A small motor spins an atomiser disc at 11,000 rpm under a hollow plastic stalk. This part carries the motor in the stalk's end.

- Datum: disc's upper face on the shaft's axis; z up (mm).
- Stalk: its bore narrows from 49.7 at the mouth, z = 43, to 49.2 at z = 58. Two M3 screws enter from opposite sides, along y, at z = 51.
- Motor: 28 across, 38 high, 150 W, shaft 5, pointing down. Two M3 threads in its lower face at y ±9.5.
- Feed tube, 6 across, parallel to the shaft at x = −17.8; it ends 1 below the datum.
- The disc must turn free underneath.
- The stalk can be swung about y and stays where it is set, up to 20.5° either way from its middle position. In the middle, with the drone on the ground, the −x side lies low, by 4.6°.
- Water may run down inside the stalk and must not collect round the motor.
- Reaction torque 0.13 N m. Pesticide mist, daily hosing.
- 2000 a year.

The disc runs close underneath, so the motor's seat has to be parallel to the housing's underside, and the motor's heat needs a way out. A turned aluminium cup gives both. At 2000 a year, bar and a lathe need no tooling; 6061 anodises well against the chemicals.

The outside is 48.8 mm, which leaves 0.4 mm of play in the stalk at the cup's top. The floor's underside lies at z = 3 mm, clear of the disc, and the cup is 55 mm high, so 15 mm of it sits in the stalk. The 3.2 mm wall takes the M3 threads directly.

Inside, 42.4 mm is left: enough for the motor with the feed tube beside it, 0.8 mm from the motor and 0.4 mm from the wall. The floor is 3 mm thick, with an 8 mm hole for the shaft, two for the motor's screws and a 6.05 mm one in which the feed tube is glued. A 3 mm hole beside the tube drains the floor while the −x side is low. With the stalk swung fully the other way, +x lies 15.9° low, and with that hole alone water would stand up to 35.1 × tan 15.9° = 10 mm deep there, against the motor, before it reached the hole. So a second 3 mm hole goes through the floor at x = 17.8, y = 0. Its edge is 1.9 mm from the wall, and the water that stays there is at most 1.9 × tan 15.9° = 0.5 mm deep and doesn't reach the motor.

The model, in FreeCAD:

```python
"""Atomiser housing. Here z = 0 lies 219 mm above the brief's datum; x, y and the way up are the same."""

import math
import FreeCAD as App
import Part
from FreeCAD import Vector

Y = Vector(0, 1, 0)
Z = Vector(0, 0, 1)
SIDES = (1, -1)  # toward +y, toward -y
CLEAR = {3: 3.4, 4: 4.5, 5: 5.5, 6: 6.6}
HOUSING_D, HOUSING_Z, HOUSING_WALL, HOUSING_FLOOR, HOUSING_SCREW_Z = 48.8, (-216, -161), 3.2, 3, -168
SPINNER_SCREW = 9.5
FEED_R = 17.8
FEED_D = 6


def sin(degrees):
    return math.sin(math.radians(degrees))


def cos(degrees):
    return math.cos(math.radians(degrees))


def drill(piece, bores):
    """Takes holes out of a piece. Threads are drawn at their major diameter."""
    tools = [Part.makeCylinder(d / 2, depth + 0.6, Vector(*at) - along * 0.6, along) for at, along, d, depth in bores]
    return piece.cut(tools)


def turned(profile):
    """A solid of revolution about z from (radius, height) points."""
    points = [Vector(x, 0, z) for x, z in profile]
    face = Part.Face(Part.makePolygon(points + points[:1]))
    return face.revolve(Vector(0, 0, 0), Z, 360)


HOUSING_SHAFT_D = 8
HOUSING_DRAIN_D, HOUSING_DRAIN_ANGLES = 3, (150, 0)  # beside the feed tube and opposite it: water that runs down the stalk leaves on whichever side is low


def housing_bores():
    """Each bore is its mouth, direction, diameter and depth."""
    bottom = HOUSING_Z[0]
    floor = [((0, s * SPINNER_SCREW, bottom), Z, CLEAR[3], HOUSING_FLOOR + 1) for s in SIDES] + [((-FEED_R, 0, bottom), Z, FEED_D + 0.05, HOUSING_FLOOR + 1)]
    floor += [((FEED_R * cos(angle), FEED_R * sin(angle), bottom), Z, HOUSING_DRAIN_D, HOUSING_FLOOR + 1) for angle in HOUSING_DRAIN_ANGLES]
    return floor + [((0, s * HOUSING_D / 2, HOUSING_SCREW_Z), Y * -s, 3, HOUSING_WALL + 1) for s in SIDES]


(bottom, top), r = HOUSING_Z, HOUSING_D / 2
inner, floor = r - HOUSING_WALL, bottom + HOUSING_FLOOR
housing = turned([(HOUSING_SHAFT_D / 2, bottom), (r - 1, bottom), (r, bottom + 1), (r, top - 0.6), (r - 0.6, top), (inner, top), (inner, floor), (HOUSING_SHAFT_D / 2, floor)])
housing = drill(housing, housing_bores())

result = housing
Part.show(result)
```
